Please design the piston of a small double-acting gripper cylinder, 2,000 a year. Heights are from the gripper's rear face, with the piston fully forward.

It runs in a 32 mm bore whose end wall, its front stop, is at 22.5. A fixed 17 mm boss reaches back from that wall to 17.7. The steel rod is 9.92 mm across and ends at 16 with a 0.2 mm edge chamfer. An M5 socket screw from behind, tightened to 5.1 N m, holds piston to rod, and air must not leak along it. The stroke is 4.9 mm rearward, onto a 23 mm stop face at 8.6 with a 10 mm well for the screw's head.

Air enters in front through a 2 mm hole at radius 13.5, and behind through a 1.5 mm side hole at height 9. Pressure reaches 0.6 MPa. Room is also needed for a split ring magnet, 31.5 × 21 × 2, and an O-ring, 28 × 2. The piston helps to steady the rod against side load.

The screw decides the material. At 5.1 N m an M5 pulls about 5.1 kN, and the rod bears on a ring from 7.5 to 9.5 mm, 27 mm². That is 190 MPa, so I use 7075-T6. It is turned from bar, with lands, grooves and pilot cut in one chucking so that they run true, and hard anodised.

Stop to stop the piston is 9 mm long. An 18 mm well, 5 mm deep, swallows the fixed boss. Below it a 10 mm pilot, 1.5 mm deep, centres the rod. A gland 0.8 mm deep at the pilot's floor squeezes a 1 mm O-ring round the screw by 20%.

The lands are 31.9 mm across, close enough to act as a second bearing. The seal groove, 28.6 mm at its floor, squeezes the 2 mm cord by 15%. The magnet's groove goes down to 21 mm and leaves 1.5 mm of wall to the well.

The 23 mm stop faces stand 0.5 mm proud in front and 1 mm behind, so air reaches the piston at both ends.

CAD program (CadQuery, mm):

```python
"""Piston. Origin: on the rear stop face"""

import cadquery as cq

BREAK = 0.3
BORE, ROD_HOLE_D = 32, 10
WALL_Z = 22.5  # front end of the bore
ROD_BOSS_D, ROD_BOSS_Z = 17, 17.7
PISTON_D, PISTON_H = BORE - 0.1, 9  # its lands are the rod's second bearing; the coats take half of the play
BOSS_D, REAR_BOSS_H, FRONT_BOSS_H = 23, 1, 0.5  # stop faces that leave the air a way in
PISTON_WELL_D, PISTON_WELL_DEPTH = ROD_BOSS_D + 1, WALL_Z - ROD_BOSS_Z + 0.2  # takes the rod bearing's boss
SEAL_GROOVE_Z = 2
SEAL_GROOVE_D = 28.6
SEAL_GROOVE_W = 2.5
MAGNET_GROOVE_Z, MAGNET_GROOVE_D, MAGNET_GROOVE_W = 5.4, 21, 2.2
BOLT_HOLE_D = 5.3
BOLT_FILLET = 0.2  # the hole's chamfer clears the fillet under the head
PILOT_DEPTH = PISTON_WELL_DEPTH + 1.5  # from the front stop face to the rod's seat
GLAND_D = 7.5
GLAND_DEPTH = 0.8

front = PISTON_H - FRONT_BOSS_H
piston = (
    cq.Workplane("XY", origin=(0, 0, REAR_BOSS_H))
    .circle(PISTON_D / 2)
    .extrude(front - REAR_BOSS_H)
    .edges("%CIRCLE")
    .chamfer(BREAK)
    .union(cq.Workplane("XY").circle(BOSS_D / 2).extrude(PISTON_H))
)

# Grooves for the seal and the magnet
for z, d, w in (
    (SEAL_GROOVE_Z, SEAL_GROOVE_D, SEAL_GROOVE_W),
    (MAGNET_GROOVE_Z, MAGNET_GROOVE_D, MAGNET_GROOVE_W),
):
    piston = piston.cut(cq.Workplane("XY", origin=(0, 0, z)).circle(BORE / 2).circle(d / 2).extrude(w))

# Well for the bearing's boss, pilot for the rod, gland for the O-ring, hole for the bolt
for d, depth in ((PISTON_WELL_D, PISTON_WELL_DEPTH), (ROD_HOLE_D, PILOT_DEPTH)):
    piston = (
        piston.faces(">Z")
        .workplane(origin=(0, 0, PISTON_H))
        .hole(d, depth)
        .edges(cq.selectors.RadiusNthSelector(0))
        .edges(">Z")
        .chamfer(BREAK)
    )
piston = (
    piston.faces(">Z")
    .workplane(origin=(0, 0, PISTON_H))
    .cboreHole(BOLT_HOLE_D, GLAND_D, PILOT_DEPTH + GLAND_DEPTH)
    .faces("<Z")
    .edges(cq.selectors.RadiusNthSelector(0))
    .chamfer(BOLT_FILLET)
)

result = piston
```
